Three planets roll inside a fixed ring gear, and this part collects their torque and takes it out to a rack pinion. Datum: the planets' rear faces, positive toward the pinion.

- Planets Ø36.25 × 22, at 28.125 mm radius, 120° apart, on Ø15 pins, with a 1 mm washer on each side.
- Sun gear Ø25 in the middle, to 22.5; its hub, Ø32, reaches to -1.5.
- Ring gear, bore Ø88; fixed parts behind -13.
- Two taper roller bearings, bore 45: 35 to 55 and 58 to 78. Lock nut M45 × 1.5, 78 to 88.
- Seal for a Ø42 shaft, 88.5 to 96.5.
- Pinion: bore Ø32, 54 deep, from 100; keyway 10 mm wide, end screw M12.
- 184 Nm peak, both ways, and 7.2 kN across the shaft at 146.5.
- 600 rpm. 1,500 a year.

The pinion's side force stresses the shaft most at the pinion's shoulder: 7.2 kN × 46.5 mm = 335 Nm. On Ø32 that is 104 MPa, before the 0.6 mm fillet raises it. I make cage and shaft in one piece of 42CrMo4, so no joint has to carry this. The step from Ø84 to Ø32 favours a forging over bar.

The cage clears the ring gear by 2 mm. Three milled windows, 24.2 mm long, take planet and washers with 0.1 mm of play at each end. The pins sit in walls on both sides of the window, as each carries 184 / (3 × 0.0281) = 2.2 kN. Their seats are Ø14.96 for a press fit, and Ø4 holes at their front ends let them be driven out.

Forward of the cage the seats step down: 45.02 for the bearings, the thread, 42 for the hardened seal land, then a long lead-in, and 32.04 for the pinion, which is shrunk on.

The model, in build123d:

```python
"""Carrier.

z = 0 is the cage's rear face, 9 mm behind the planets' rear faces, and +Z points to the pinion.
The X_ stations have an origin of their own: there the planets' rear faces lie at 64.
"""

from math import cos, radians, sin, tan
from build123d import *

SEAT = 0.01
PRESS = 0.04  # steel in steel
PITCH = {3: 0.5, 4: 0.7, 5: 0.8, 8: 1.25, 12: 1.75}
X_CARRIER = 55
X_PLANET = 64
X_PINION = 164
B32009 = (45, 75, 20)
NEEDLES = (15, 21, 21)
THRUST_WASHER = (15, 28, 1)
CONE_SEAT = B32009[0] + 2 * SEAT
OUTPUT_SEAL = (42, 80, 8)
X_CONE_1, X_CONE_2, X_OUTPUT_SEAL = 99, 122, 152.5
LOCK_NUT = (45, 65, 10)
MODULE = 1.25
SUN_Z = 18
PLANET_Z = 27
FACE = 22
PLANETS = 3
ORBIT = MODULE * (SUN_Z + PLANET_Z) / 2
OUT_D = 32
OUT_L = 53.5
OUT_KEY = (10, 8, 32)
OUT_KEY_AT = 18.5
OUT_KEY_DEPTH = 5
OUT_SEAT = OUT_D + PRESS


def polar(radius, angle):
    return radius * cos(radians(angle)), radius * sin(radians(angle))


def half_section(outside, inside=None):
    """The half section between two turned contours."""
    points = [*outside, *reversed(inside or [(0, outside[0][1]), (0, outside[-1][1])])]
    with BuildSketch() as section:
        Polygon(*[(d / 2, z) for d, z, *_ in points], align=None)
        for d, z, *corner in points:
            if corner:
                vertex = section.vertices().sort_by_distance((d / 2, z, 0))[0]
                (chamfer if corner[0][0] == "C" else fillet)(vertex, float(corner[0][1:]))
    return Plane.XZ * section.sketch


def groove_section(d, start, end, to):
    return half_section([(max(d, to), start), (max(d, to), end)], [(min(d, to), start), (min(d, to), end)])


class Drilled(BasePartObject):
    """A hole down from the workplane that ends in the drill's point, or flat."""

    def __init__(self, d, depth, flat=False):
        point = 0 if flat else d / 2 / tan(radians(70))
        super().__init__(Solid.revolve(half_section([(d, -depth), (d, 0)], [(0, -depth - point), (0, 0)]).face(), 360, Axis.Z), mode=Mode.SUBTRACT)


class Tapped(BasePartObject):
    """A blind thread down from the workplane; the tap drill goes two pitches deeper."""

    def __init__(self, d, depth):
        core, drilled = d - PITCH[d], depth + 2 * PITCH[d]
        contour = [(core, -drilled), (core, -depth), (d, -depth), (d, 0)]
        super().__init__(Solid.revolve(half_section(contour, [(0, -drilled - core / 2 / tan(radians(70))), (0, 0)]).face(), 360, Axis.Z), mode=Mode.SUBTRACT)


def facing(point, normal):
    return Plane(origin=point, z_dir=normal)


UP, DOWN = (0, 0, 1), (0, 0, -1)


def keyseat(key, z, floor):
    """The outline of a round-ended keyseat on the +Y side."""
    with BuildSketch() as seat:
        SlotOverall(key[2], key[0])
    return Plane(origin=(0, floor, z), x_dir=UP, z_dir=(0, 1, 0)) * seat.sketch


PIN_L, PIN_SEAT, END_PLAY, KNOCK_OUT_D, KNOCK_OUT_R = 40, NEEDLES[0] - PRESS, 0.1, 4, 32
CAGE_D, CAGE_L, CAGE_BORE, WINDOW_WIDTH, WINDOW_CORNER, WINDOW_FLOOR, OUT_THREAD = 84, 43, 34, 48, 5.5, 8, 28
WINDOW_L, WINDOW_AT = FACE + 2 * (THRUST_WASHER[2] + END_PLAY), X_PLANET + FACE / 2 - X_CARRIER
OUT_SHOULDER, OUT_FILLET = X_PINION - X_CARRIER, 0.6
CARRIER_L, X_NUT = OUT_SHOULDER + OUT_L, X_CONE_2 + B32009[2]
NUT_END, LAND_END, SEAL_LEAD_IN = X_NUT + LOCK_NUT[2] - X_CARRIER, X_OUTPUT_SEAL + OUTPUT_SEAL[2] - X_CARRIER, 38.5  # DIN 3760
THREAD_RELIEF = (42.7, X_NUT - X_CARRIER - 3.5, X_NUT - X_CARRIER - 0.5)
CARRIER_OUTSIDE = [(CAGE_D, 0, "C1"), (CAGE_D, CAGE_L, "C1"), (54, CAGE_L), (54, X_CONE_1 - X_CARRIER), (CONE_SEAT, X_CONE_1 - X_CARRIER),
                   (CONE_SEAT, THREAD_RELIEF[1] + 0.5), (LOCK_NUT[0], THREAD_RELIEF[2] - 0.5), (LOCK_NUT[0], NUT_END, "C1"), (OUTPUT_SEAL[0], NUT_END), (OUTPUT_SEAL[0], LAND_END),
                   (SEAL_LEAD_IN, OUT_SHOULDER), (OUT_SEAT, OUT_SHOULDER, f"R{OUT_FILLET}"), (OUT_SEAT, CARRIER_L, "C1")]
CARRIER_POCKET = [(CAGE_BORE, 0, "C0.5"), (CAGE_BORE, WINDOW_AT + WINDOW_L / 2 + 2)]
PLANET_ANGLES = [90 + 360 * k / PLANETS for k in range(PLANETS)]

with BuildPart() as carrier:
    revolve(half_section(CARRIER_OUTSIDE), Axis.Z)
    revolve(groove_section(*THREAD_RELIEF, CAGE_D), Axis.Z, mode=Mode.SUBTRACT)
    with Locations(facing((0, 0, 0), DOWN)):
        Drilled(CAGE_BORE, CARRIER_POCKET[1][1], flat=True)
    with BuildSketch(*[Plane(origin=(*polar(WINDOW_FLOOR, a), WINDOW_AT), x_dir=UP, z_dir=(*polar(1, a), 0)) for a in PLANET_ANGLES]):
        RectangleRounded(WINDOW_L, WINDOW_WIDTH, WINDOW_CORNER)
    extrude(amount=CAGE_D / 2, mode=Mode.SUBTRACT)
    with Locations(*[facing((*polar(ORBIT, a), 0), DOWN) for a in PLANET_ANGLES]):
        Drilled(PIN_SEAT, PIN_L, flat=True)
    with Locations(*[facing((*polar(KNOCK_OUT_R, a), 0), DOWN) for a in PLANET_ANGLES]):
        Drilled(KNOCK_OUT_D, CAGE_L)
    with Locations((0, 0, CARRIER_L)):
        Tapped(12, OUT_THREAD)
    extrude(keyseat(OUT_KEY, OUT_SHOULDER + OUT_KEY_AT, OUT_D / 2 - OUT_KEY_DEPTH), OUT_KEY[1], mode=Mode.SUBTRACT)

result = carrier.part
```
